This is the rigid frame of a push-pull fibre plug. Sizes are in mm; x runs from the latch datum towards the cable, z from the axis towards the key.
- Adapter: nose Ø9.54, flats 4.94, tip x −8; key 3.0 wide to z 3.17; side hooks need ways 2.9 wide at Ø8.44 and a recess from x 0 to at least 1.4, with 45° ramps.
- Ferrule 6.4 x 2.45; its 7 x 3 flange stops at x −3; flange and the plate behind it reach back to x 2.7.
- Main spring Ø4.9, from x 2.
- Cable anchor, from behind: block 7.64 x 3.44 and Ø5.19 at x 15.4; barbs 2.7 wide catch at x 3.85, raked 12°; pads 3.9 wide from x 13.3; collar Ø7.4 from x 15.4; 0.2 overtravel.
- Sleeve, from the front: travel 2.5, web stops at x 6.6, bore behind it Ø11; lugs 2 wide, x 5.5 to 6.7.
- Two springs Ø1.4, free length 10, fitted x 4.1 to 12.8, y ±5.
- Pull 66 N; 33 N sideways at x 32.8.
- 100,000 a year.

The frame must be stiff and hold close fits, so it is PBT-GF30, moulded in two halves with a core from each end and a slide on each narrow side. The main bore widens rearward at 0.5° a side, which lets the core draw and gives the anchor's block a close seat.

The sleeve's lugs run in tracks 3.2 mm wide, closed at x 5.5 and 9.4. Notches for the anchor's pads start at x 12.7. Both cut through the wall, so the 3.3 mm between them is thickened into a bridge, 4.4 mm wide at the top and 6.4 at its foot. It ties the tail together against side pull. The notch ends are rounded to 1.2 mm.

The spring channels are 10 mm long, so the springs drop in uncompressed. Only about 0.4 mm of wall remains between channel and bore. The side pull puts 33 x 27.3 = 901 N·mm on the tracks' front corners, which must be tested.

The part in CadQuery (millimetres):

```python
"""Housing."""

import math
import cadquery as cq

DRAFT = 0.5
FACE_X = -9
FERRULE_L = 8
FLANGE_L, FLANGE_W, FLANGE_T = 2, 7, 3
FERRULE_END = FACE_X + FERRULE_L
FLANGE_X = FERRULE_END - FLANGE_L
NOSE_X, NOSE_D, NOSE_T, NOSE_LEAD = -8, 9.54, 4.94, 0.4
KEY_W, OVER_KEY = 3, 5.64
NECK_D, HOOK_W, RIDGE_L, RECESS_L = 8.44, 2.9, 0.55, 1.5  # for the adapter's hooks
MOUTH_W, MOUTH_T = 6.7, 2.7
BODY_X, RAMP_L = 0.5, 1
BLOCK_D, BODY_T, HOUSING_END = 10.9, 5.7, 15.9
NOTCH_X, NOTCH_W, NOTCH_R = 12.7, 4.1, 1.2  # the notch runs out in a round bay at the sleeve's end
TRACK_W, TRACK_R = 3.2, 0.5  # for the sleeve's lugs
BRIDGE_W, BRIDGE_FOOT_W, BRIDGE_END = 4.4, 6.4, 13  # between track and notch the wall is thickened against a side pull
BORE_W, BORE_T, BORE_R, BORE_D = 7.75, 3.55, 0.45, 5.3  # sizes at the rear mouth
SPRING_BORE_D, SPRING_BORE_X = 5.1, 1.2
FLOAT, FLOAT_R = 0.3, 0.2  # room round the ferrule's flange
WINDOW_X, CATCH_X = 2.5, 3.85  # for the spring push's barbs, ahead of the sleeve springs
KEY_Z = OVER_KEY - NOSE_T / 2
SLEEVE_X = -0.3
HOOK_BORE_L = 2.5
SLEEVE_STROKE = 2.5
SLIDE_PLAY = 0.2
WEB_L = 1.9
LUG_X = 5.5
LUG_L = 1.2
WEB_X = SLEEVE_X + HOOK_BORE_L
WEB_END = WEB_X + WEB_L
BLOCK_X = WEB_END + SLEEVE_STROKE  # the housing's shoulder, which stops the web
BRIDGE_X = LUG_X + SLEEVE_STROKE + SLIDE_PLAY
SMALL_FREE, SMALL_L = 10, 8.7  # the pair gives 3.8 N with the sleeve's end at the datum
SMALL_Y, CHANNEL_W = 5, 1.5
COLLAR_X = 15.4
COLLAR_D = 7.4
PUSH_PLAY = 0.1  # its long, close seat in the housing takes a side pull off the barbs
CLICK = 0.2  # it goes in so much further than it sits, for the barbs to spring out
BARB_RAKE = 12
RAKE = math.tan(math.radians(BARB_RAKE))
ARM_Y = (BORE_W - PUSH_PLAY) / 2 - (HOUSING_END - CATCH_X) * math.tan(math.radians(DRAFT))  # an arm's outside, at its barb


def across(x, way=1):
    """The plane square to the axis at x, facing the cable (1) or the nose (-1)."""
    return cq.Workplane(cq.Plane(origin=(x, 0, 0), xDir=(0, 1, 0), normal=(way, 0, 0)))


def spread(length):
    """How much wider a drafted bore is at its mouth."""
    return 2 * length * math.tan(math.radians(DRAFT))


def flatted(plane, d, t):
    """The MPO section: a circle with two flats."""
    r, z = d / 2, t / 2
    y = math.sqrt(r**2 - z**2)
    return (
        plane.moveTo(-y, -z)
        .lineTo(y, -z)
        .threePointArc((r, 0), (y, z))
        .lineTo(-y, z)
        .threePointArc((-r, 0), (-y, -z))
        .close()
    )


def oblong(plane, w, t, r):
    return plane.placeSketch(cq.Sketch().rect(w, t).vertices().fillet(r))


def housing_bore():
    """The room behind the ferrule's shoulder: for flange and keeper, spring push, main spring and collar."""
    flange = oblong(across(WINDOW_X, -1), FLANGE_W + FLOAT, FLANGE_T + FLOAT, FLOAT_R).extrude(WINDOW_X - FLANGE_X, taper=DRAFT)
    push = oblong(across(HOUSING_END, -1), BORE_W, BORE_T, BORE_R).extrude(HOUSING_END - WINDOW_X, taper=DRAFT)
    rear_bore = across(HOUSING_END, -1).circle(BORE_D / 2).extrude(HOUSING_END - LUG_X, taper=DRAFT)
    spring_bore = across(LUG_X, -1).circle(SPRING_BORE_D / 2).extrude(LUG_X - SPRING_BORE_X, taper=DRAFT)
    collar = across(HOUSING_END, -1).circle((COLLAR_D + SLIDE_PLAY) / 2).extrude(HOUSING_END - COLLAR_X + CLICK)
    return flange.union(push).union(rear_bore).union(spring_bore).union(collar)


def bridges(x, top):
    """The section over the housing's two bridges, whose flanks slope down to its flats."""
    flank = [(BRIDGE_FOOT_W / 2, top - KEY_Z + BODY_T / 2), (BRIDGE_W / 2, top)]
    upper = [*flank, *[(-y, z) for y, z in reversed(flank)]]
    return across(x).polyline([*upper, *[(-y, -z) for y, z in upper]]).close()


neck, rise, flat, nose_l = NECK_D / 2, NOSE_D - NECK_D, NOSE_T / 2, FLANGE_X - NOSE_X
track_l = LUG_L + SLEEVE_STROKE + SLIDE_PLAY

# a groove before each catch ridge and a recess behind it, with 45 degree ramps
groove = (
    cq.Workplane("XY")
    .polyline([(NOSE_X, neck), (-RIDGE_L - rise, neck), (-RIDGE_L, neck + rise), (NOSE_X, neck + rise)])
    .close()
    .revolve(360, (0, 0, 0), (1, 0, 0))
)
recess = (
    cq.Workplane("XY")
    .polyline([(0, neck), (RECESS_L, neck), (RECESS_L + rise, neck + rise), (-rise, neck + rise)])
    .close()
    .revolve(360, (0, 0, 0), (1, 0, 0))
)
hook_ways = groove.union(recess).intersect(across(NOSE_X).rect(2 * NOSE_D, HOOK_W).extrude(BLOCK_X - NOSE_X))

housing = (
    flatted(across(NOSE_X), NOSE_D, NOSE_T)
    .extrude(BODY_X - NOSE_X)
    .faces("<X")
    .edges()
    .chamfer(NOSE_LEAD)
    .union(flatted(across(BODY_X), NOSE_D, BODY_T).extrude(BLOCK_X - BODY_X))
    .union(flatted(across(BLOCK_X), BLOCK_D, BODY_T).extrude(HOUSING_END - BLOCK_X))
)
for x, side in ((NOSE_X + NOSE_LEAD, 1), (0, -1)):  # the key, and a rib below; the sleeve's lugs climb them
    rib = [(x, 0), (x, side * flat), (x + RAMP_L, side * KEY_Z), (NOTCH_X, side * KEY_Z), (NOTCH_X, 0)]
    housing = housing.union(cq.Workplane("XZ").polyline(rib).close().extrude(KEY_W / 2, both=True))
housing = (
    housing.union(bridges(BRIDGE_X, KEY_Z).extrude(BRIDGE_END - BRIDGE_X))
    .cut(hook_ways)
    .cut(housing_bore())
    .cut(across(NOSE_X).rect(MOUTH_W + spread(nose_l), MOUTH_T + spread(nose_l)).extrude(nose_l, taper=DRAFT))
)

# tracks for the sleeve's lugs and notches for the spring push's pads; the bridge between them ties the tail together
for x, w, r in ((LUG_X, TRACK_W, TRACK_R), (NOTCH_X, NOTCH_W, NOTCH_R)):
    track = cq.Workplane("XY").box(track_l, w, 2 * KEY_Z).edges("|Z").fillet(r)
    housing = housing.cut(track.translate((x + track_l / 2, 0, 0)))

window = [(WINDOW_X, 0), *[(CATCH_X + (y - ARM_Y) * RAKE, y) for y in (0, BLOCK_D / 2)], (WINDOW_X, BLOCK_D / 2)]
for side in (1, -1):
    housing = housing.cut(
        cq.Workplane("XY").polyline([(x, side * y) for x, y in window]).close().extrude(HOOK_W / 2, both=True)
    )

# spring channels, long enough for the free springs to lie in
channel_y = SMALL_Y + CHANNEL_W / 2
housing = housing.cut(
    across(WEB_END + SMALL_L, -1)
    .pushPoints([(-channel_y, 0), (channel_y, 0)])
    .slot2D(2 * CHANNEL_W, CHANNEL_W)
    .extrude(SMALL_FREE)
)

result = housing
```
